In a small vacuum cleaner the removable dust bin stands over the fan's inlet. The joint between them needs a seal, or the fan draws air past the filter.

Around the inlet's axis:
- the fan's inlet tube is 37 mm outside and rises through the seal;
- a flat seat round its foot reaches 43.4 mm diameter;
- the bin's flat underside closes down to 2.1 mm above that seat, with a round opening of 38 mm;
- the bin's thin floor may give upward by 0.65 mm in use, and the joint must still touch all round;
- the seal may push the bin up with no more than 2 N, since light catches hold it;
- suction is a few hundred pascals.

The bin goes straight up and down at each emptying. The seal stays on the fan and needs no tool or glue to fit. One per cleaner, 200,000 a year.

A thin floor that gives by 0.65 mm wants a seal that is soft and travels far. A rubber ring stiff enough to keep its shape would lift the floor further. I use open-cell foam of about 4 kPa, 3 mm thick. The bin squeezes it by 0.9 mm, so 0.25 remains when the floor has given its most. Foam leaks a little through its cells, which matters little at a few hundred pascals.

The bin touches it between 38 and 43.4 mm diameter, 345 mm2, so it pushes with about 345 x 0.004 = 1.4 N, under the 2 N allowed.

The ring is 36.4 mm inside, 0.6 smaller than the tube, and holds by its own stretch. It is 3.5 mm wide and ends at the seat's edge. A flat ring with square edges is die-cut from sheet in one stroke, with no mould to pay for.

CAD program (OpenSCAD, mm):

```openscad
// Gasket.

$fn = 96;

GASKET_R = 18.2;
GASKET_W = 3.5;
GASKET_T = 3;
eps = 0.01;

difference() {
    cylinder(r = GASKET_R + GASKET_W, h = GASKET_T);
    translate([0, 0, -eps])
        cylinder(r = GASKET_R, h = GASKET_T + 2 * eps);
}
```
